Inside each joint of a robot hand a worm turns the output wheel, and it must hold the joint when the current is off. With fifteen joints to a hand, that makes 2,250 a year.

The wheel has 19 right-hand teeth of module 0.5, 20° pressure angle, 7.5 mm from your axis. Take the mesh as z = 0. Above and below sits a thrust ball bearing, 3 × 6 × 2.8, and each must end at z = ±5.7. Beyond them are bushes of 3 mm bore, the upper up to z = 7 and the lower down to -7.2. The housing's bore is 7 mm.

A gear motor drives from below with a tang 1.1 mm thick, which stands on its 3 mm shaft at z = -9.8 and ends at z = -7.6. From above, a 1.5 mm hexagon key must be able to turn a dead joint. Thrust reaches 340 N in either direction. The parts are greased and stay dry.

Holding without current asks for a small lead angle, so there is one start. The wheel's pitch radius of 4.77 mm leaves a worm of about 5.5 mm pitch diameter, which gives 5.2°: it locks from a friction of about 0.09.

I turn it from 16MnCr5, with thread and both journals in one chucking so that they run true. Then it is case-hardened, the journals are ground and the flanks polished, since the mesh slides under load.

The thread is 6.5 mm across and turns inside the 7 mm bore. Shoulders of 4.2 mm at z = ±2.9 bear on the thrust bearings: 340 N on 6.8 mm² is 50 MPa. The journals are 2.96 mm, for 0.04 mm of play in the bushes.

The lower end stops at z = -9.6, with a slot 1.2 wide and 2.2 deep that takes the tang and lets the worm float endways. The upper end has a broached hexagon 1.3 mm deep, with about 0.6 mm of steel outside its corners.

The part in FreeCAD (millimetres):

```python
"""Worm. Single start, right hand; at z = 0 its groove faces +Y."""

import math
import FreeCAD as App
import Part
from FreeCAD import Vector

GEAR_MODULE = 0.5
PRESSURE_ANGLE = 20
WORM_PITCH_D = 5.5
LEAD_ANGLE = math.degrees(math.asin(GEAR_MODULE / WORM_PITCH_D))
WORM_LEAD = math.pi * GEAR_MODULE / math.cos(math.radians(LEAD_ANGLE))
WORM_TIP_D = WORM_PITCH_D + 2 * GEAR_MODULE
WORM_ROOT_D = WORM_PITCH_D - 2.5 * GEAR_MODULE
WORM_GROOVE = 0.33  # width of the thread's floor
WORM_THREAD = 2.3  # half the threaded length
WORM_BEVEL = 0.3  # half the length of the cones at the thread's ends
WORM_SHOULDER_D = 4.2
WORM_SHOULDER = 2.9
WORM_TOP = 6.9
WORM_TAIL = 9.6
DRIVE_SLOT = (1.2, 2.2)  # width and depth of the slot that takes the gear motor's tang
RELEASE_HEX = (1.5, 1.3, 2)  # in the upper end, for the key that turns a dead joint: across flats, depth, depth of its pilot
THRUST_BEARING = (3, 6, 2.8)  # F3-6M, grooved: bore, outside, height
JOURNAL_D = THRUST_BEARING[0] - 0.04
SLIP = 0.02  # room between the key and each flat of the hexagon
LEAD_IN = 0.3
EDGE_BREAK = 0.2


def outline(points):
    """A closed wire through points (x, z) in the XZ plane."""
    corners = [Vector(x, 0, z) for x, z in points]
    return Part.makePolygon(corners + corners[:1])


def release_hex():
    radius = (RELEASE_HEX[0] / 2 + SLIP) / math.cos(math.radians(30))
    corners = [Vector(radius * math.cos(math.radians(60 * k)), radius * math.sin(math.radians(60 * k)), WORM_TOP) for k in range(6)]
    return Part.Face(Part.makePolygon(corners + corners[:1]))


journal, shoulder, tip, root = JOURNAL_D / 2, WORM_SHOULDER_D / 2, WORM_TIP_D / 2, WORM_ROOT_D / 2
flank = (tip + 0.1 - root) * math.tan(math.radians(PRESSURE_ANGLE))

profile = outline([(0, WORM_TOP), (journal - EDGE_BREAK, WORM_TOP), (journal, WORM_TOP - EDGE_BREAK), (journal, WORM_SHOULDER), (shoulder, WORM_SHOULDER),
                   (shoulder, WORM_THREAD + WORM_BEVEL), (tip, WORM_THREAD - WORM_BEVEL), (tip, WORM_BEVEL - WORM_THREAD), (shoulder, -WORM_THREAD - WORM_BEVEL), (shoulder, -WORM_SHOULDER),
                   (journal, -WORM_SHOULDER), (journal, LEAD_IN - WORM_TAIL), (journal - LEAD_IN, -WORM_TAIL), (0, -WORM_TAIL)])
worm = Part.Face(profile).revolve(Vector(0, 0, 0), Vector(0, 0, 1), 360)

groove = outline([(root, -WORM_GROOVE / 2), (tip + 0.1, -WORM_GROOVE / 2 - flank), (tip + 0.1, WORM_GROOVE / 2 + flank), (root, WORM_GROOVE / 2)])
helix = Part.Wire(Part.makeHelix(WORM_LEAD, WORM_LEAD, root).Edges)
sweep = Part.BRepOffsetAPI.MakePipeShell(helix)
sweep.setBiNormalMode(Vector(0, 0, 1))
sweep.add(groove)
sweep.build()
sweep.makeSolid()
turn = sweep.shape().rotated(Vector(0, 0, 0), Vector(0, 0, 1), 90)
for k in range(-3, 3):
    worm = worm.cut(turn.translated(Vector(0, 0, k * WORM_LEAD)))

worm = worm.cut(Part.makeBox(2 * tip, DRIVE_SLOT[0], DRIVE_SLOT[1], Vector(-tip, -DRIVE_SLOT[0] / 2, -WORM_TAIL)))
worm = worm.cut(release_hex().extrude(Vector(0, 0, -RELEASE_HEX[1])))
worm = worm.cut(Part.makeCylinder(RELEASE_HEX[0] / 2, RELEASE_HEX[2], Vector(0, 0, WORM_TOP - RELEASE_HEX[2])))

result = worm
Part.show(result)
```
